- Load-bearing frame of a microscope stand's first arm, joining two upright swivel cartridges. Indoors, under covers. 400 a year.
- Datum: column axis, column top.
- Column cartridge: body 100 across, 18 to 142 up; its 130 flange seats from above at 142.
- Arm cartridge: 450 ahead, body 82 across, 242 to 366 up; its flange seats from below at 242.
- Each flange: four M6 on a 112 circle, one straight ahead. A 21 mm friction stem leaves each body 38 from its seat, at 225° (column) and 135° (arm), anticlockwise from ahead, seen from above.
- Electronics plate: face 7 left of centre; four M6, 78 and 96 behind, 66 and 120 up.
- Covers, 148 wide inside: M4 screws 24 each side, from below at 130 and 330 ahead (41 and 93 up), from above at 80 and 320 (260 and 294 up).
- Cable clips: M4 on the left, at 215 ahead/118 up and 345/158.
- Load at the arm axis: 380 N down, 210 Nm in any direction.

At the column the load grows to 210 + 380 × 0.45 = 381 Nm, and the 210 Nm in it turn into torsion when the arm swings sideways. That calls for a closed box. I make it a hollow beam 90 mm wide with 8 mm walls, rising from one boss to the other. At the first window it is about 166 mm deep, and the bending stress is only 2 MPa. Beside the column boss it is about 97 mm deep, and 210 + 380 × 0.38 = 354 Nm give about 5 MPa. It is weakest beside the arm's boss, where it is solid but only about 41 mm deep: 210 + 380 × 0.07 = 237 Nm give about 10 MPa there, still little for A356.

A welded box would need bosses, ribs and a tail fitted one by one. A356 cast in sand over cores gives them together, on a cheap pattern. Two slots of 96 × 60 in each flank hold the beam's core and let the sand out. The outside has 2° of draft.

The bosses are faced and bored after casting, since they set the two axes parallel. Ribs 14 mm thick reach out to the covers, with room for M4 threads 11 mm deep. A 14 mm tail behind the column carries the electronics plate.

The model, in FreeCAD:

```python
"""Carrier frame."""

import math
import FreeCAD as App
import Part
from FreeCAD import Vector

Y = Vector(0, 1, 0)
Z = Vector(0, 0, 1)
SIDES = (1, -1)
PITCH = {2: 0.4, 3: 0.5, 4: 0.7, 5: 0.8, 6: 1, 8: 1.25, 10: 1.5, 12: 1.75, 16: 2}
CLEAR = {2: 2.4, 3: 3.4, 4: 4.5, 5: 5.5, 6: 6.6, 8: 9, 10: 11}


def polar(radius, angle):
    return radius * math.cos(math.radians(angle)), radius * math.sin(math.radians(angle))


carrier_reach, pivot_height = 450, 384
CARTRIDGE = {1: dict(housing=100), 2: dict(housing=82)}
housing_seat = 142
housing_flange_d = 130
brake_circle = 56
frame_bolts = [polar(brake_circle, 90 * k) for k in range(4)]
drag_z = 104
drag_angle = 225
cover_wall = 3
housing_side = [(-300, -78, 22, 4), (-28, -164, 24, 4), (14, 138, 14, 10), (470, 258, 0, 0), (470, 310, 0, 8), (190, 292, 1500, 8), (-300, 176, 22, 2)]
beam_side = [(-80, -19, 0, 4), (560, 149, 0, 0), (560, 332, 0, 8), (-80, 186, 0, 0)]
beam_slope = 14.7
cover_screw_y, beam_screws, top_screws = 24, (130, 330), (80, 320)
frame_half, frame_wall, boss_spans = 45, 8, {1: (30, housing_seat), 2: (pivot_height - housing_seat, 306)}
frame_windows, cover_rib_t, cover_rib_thread = [(150, 148), (285, 190)], 14, 11
tail_half, tail_bolts = 7, [(x, z) for x in (-78, -96) for z in (66, 120)]
clip_spots, tooling_holes = [(215, 118), (345, 158)], [(x, s * 24) for x in (110, 230, 352) for s in SIDES]  # the harness clamp, then the brake lead's clip


def polygon(points):
    return Part.Face(Part.makePolygon([*points, points[0]]))


def rounded(corners, y):
    """A polygon of (x, z) corners at y; a corner's third number is its radius."""
    points = [Vector(c[0], y, c[1]) for c in corners]
    edges, ends = [], []
    for k, here in enumerate(points):
        u = (here - points[k - 1]).normalize()
        v = (points[(k + 1) % len(points)] - here).normalize()
        radius = corners[k][2] if len(corners[k]) > 2 else 0
        half_turn = u.getAngle(v) / 2
        reach = radius * math.tan(half_turn)
        start, end = here - u * reach, here + v * reach
        if radius:
            middle = here + (v - u).normalize() * (radius / math.cos(half_turn) - radius)
            edges.append(Part.Arc(start, middle, end).toShape())
        ends.append((start, end))
    for (_, a), (b, _) in zip(ends, ends[1:] + ends[:1]):
        edges.append(Part.LineSegment(a, b).toShape())
    return Part.Face(Part.Wire(Part.sortEdges(edges)[0]))


def slot(x, z, length, width, angle, half):
    """A slot through the frame, from y = -half to half."""
    c, s = polar(1, angle)
    u, v = Vector(c, 0, s), Vector(-s, 0, c)
    r = width / 2
    a = Vector(x, -half, z) - u * (length / 2 - r)
    b = Vector(x, -half, z) + u * (length / 2 - r)
    outline = Part.Wire([
        Part.LineSegment(a - v * r, b - v * r).toShape(),
        Part.Arc(b - v * r, b + u * r, b + v * r).toShape(),
        Part.LineSegment(b + v * r, a + v * r).toShape(),
        Part.Arc(a + v * r, a - u * r, a - v * r).toShape(),
    ])
    return Part.Face(outline).extrude(Y * (2 * half))


def hole(d, start, way, depth, lead=0):
    """A plain hole, with a lead-in chamfer or countersink of that depth."""
    tools = [Part.makeCylinder(d / 2, depth, start, way)]
    if lead:
        tools.append(Part.makeCone(d / 2 + lead, d / 2, lead, start, way))
    return tools


def tapped(size, start, way, depth):
    """A blind thread, its core drilled three pitches deeper."""
    pitch = PITCH[size]
    core = round(size - pitch + 0.001, 1)
    return [*hole(size, start, way, depth),
            *hole(core, start, way, depth + 3 * pitch),
            Part.makeCone(core / 2, 0, core * 0.3, start + way * (depth + 3 * pitch), way)]


def on_facet(side, k, x, y, depth=0):
    """The point at x and y on the drafted face that follows corner k, that deep under it, and the face's outward direction."""
    (x0, z0, _, lean), (x1, z1, *_) = side[k], side[(k + 1) % len(side)]
    outward = Vector(z1 - z0, 0, x0 - x1).normalize() * math.cos(math.radians(lean)) + Y * math.copysign(math.sin(math.radians(lean)), y)
    return Vector(x, y, z0 - (outward.x * (x - x0) + outward.y * y) / outward.z) - outward * depth, outward


def cover_screws(s, depth=0):
    """Where the screws of one carrier cover sit: under the arm and on its top."""
    y = s * cover_screw_y
    return [*(on_facet(beam_side, 0, x, y, depth) for x in beam_screws), on_facet(housing_side, 5, top_screws[0], y, depth),
            on_facet(housing_side, 4, top_screws[1], y, depth)]


def boss_place(n):
    """A place on a swivel's axis at the face that its housing is bolted to; z points out of the frame."""
    if n == 1:
        return App.Placement(Vector(0, 0, boss_spans[1][1]), App.Rotation())
    return App.Placement(Vector(carrier_reach, 0, boss_spans[2][0]), App.Rotation(Vector(1, 0, 0), 180))


def both_ways(side, half):
    """A side outline drawn out to both sides of the parting, with draft."""
    middle = [Vector(c[0], 0, c[1]) for c in side]
    by = [half * math.tan(math.radians(c[3])) for c in side]
    end = []
    for k, here in enumerate(middle):
        u = (here - middle[k - 1]).normalize()
        v = (middle[(k + 1) % len(middle)] - here).normalize()
        turn = u.x * v.z - u.z * v.x
        end.append(here + (v * by[k - 1] - u * by[k]) * (1 / turn) + Y * half)
    faces = [polygon(middle), polygon(end[::-1])]
    for k in range(len(side)):
        faces.append(polygon([middle[k - 1], end[k - 1], end[k], middle[k]]))
    body = Part.Solid(Part.Shell(faces))
    return body.fuse(body.mirror(Vector(0, 0, 0), Y)).removeSplitter()


def frame_body():
    """The frame's outside as cast, with stock on the faces of its two bosses."""
    parts = [both_ways([(0, 36, 0, 2), (74, 42, 0, 2), (376, 138, 0, 2), (380, 245, 0, 2), (carrier_reach, 245, 0, 0), (carrier_reach, 300, 0, 2), (372, 284, 0, 2), (74, 214, 0, 2), (70, 139, 0, 2), (0, 139, 0, 0)], frame_half)]
    for n, x, stock in ((1, 0, (0, 4)), (2, carrier_reach, (4, 0))):
        z0, z1 = boss_spans[n][0] - stock[0], boss_spans[n][1] + stock[1]
        boss = both_ways([(x - 70, z0, 0, 2), (x + 70, z0, 0, 0), (x + 70, z1, 0, 2), (x - 70, z1, 0, 0)], 70)
        parts.append(boss.common(Part.makeCylinder(housing_flange_d / 2, z1 - z0, Vector(x, 0, z0))))
    parts.append(both_ways([(-106, 52, 0, 2), (-56, 46, 0, 0), (-56, 138, 0, 2), (-106, 134, 0, 2)], tail_half))
    for left, right in zip(cover_screws(1, cover_wall), cover_screws(-1, cover_wall)):
        # the rib is centred half way down the thread of the cover's screw
        middle = left[0] - left[1] * (cover_rib_thread / 2)
        x0, x1 = middle.x - cover_rib_t / 2, middle.x + cover_rib_t / 2
        low, high = middle.z - 60, middle.z + 60
        rib = both_ways([(x0, low, 0, 2), (x1, low, 0, 2), (x1, high, 0, 2), (x0, high, 0, 2)], cover_screw_y + 10)
        for point, outward in (left, right):
            rib = rib.cut(Part.makeCylinder(150, 150, point, outward))
        parts.append(rib)
    return parts[0].multiFuse(parts[1:]).removeSplitter()


def frame_cores():
    """The room inside the beam with its windows, and the two cored bores."""
    room = frame_half - frame_wall
    beam = rounded([(40, 48), (73, 51, 20), (368, 146, 10), (368, 273, 10), (82, 206, 10), (79, 131, 8), (40, 131)], -room).extrude(Y * (2 * room))
    beam = beam.makeFillet(4, [e for e in beam.Edges if abs(abs(e.CenterOfMass.y) - room) < 0.01])
    beam = beam.cut(Part.makeCylinder(housing_flange_d / 2, housing_seat))
    cores = [beam]
    for x, z in frame_windows:
        cores.append(slot(x, z, 96, 60, beam_slope, frame_half + 1))
    for n, x in ((1, 0), (2, carrier_reach)):
        z0, z1 = boss_spans[n]
        cores.append(Part.makeCylinder(CARTRIDGE[n]["housing"] / 2 - 3, z1 - z0 + 10, Vector(x, 0, z0 - 5)))
    return cores


frame = frame_body()
cuts = frame_cores()
for n in (1, 2):
    place = boss_place(n)
    out = place.Rotation.multVec(Z)
    cuts += hole(housing_flange_d + 4, place.Base, out, 6)
    cuts += hole(CARTRIDGE[n]["housing"], place.Base, -out, boss_spans[n][1] - boss_spans[n][0] + 1, 1)
    drag_start = place.multVec(Vector(*polar(80, drag_angle), drag_z - housing_seat))
    drag_way = place.Rotation.multVec(Vector(*polar(-1, drag_angle), 0))
    cuts += hole(22, drag_start, drag_way, 45)
    for x, y in frame_bolts:
        cuts += tapped(6, place.multVec(Vector(x, y, 0)), -out, 14)
for x, y in tooling_holes:
    cuts += hole(CLEAR[6], Vector(x, y, 0), Z, pivot_height)
for x, z in tail_bolts:
    cuts += hole(6, Vector(x, tail_half, z), -Y, 2 * tail_half)
for x, z in clip_spots:
    cuts += hole(4, Vector(x, frame_half, z), -Y, frame_wall)
for s in SIDES:
    for point, outward in cover_screws(s, cover_wall):
        cuts += tapped(4, point, -outward, cover_rib_thread)
for tool in cuts:
    frame = frame.cut(tool)

result = frame.removeSplitter()
Part.show(result)
```
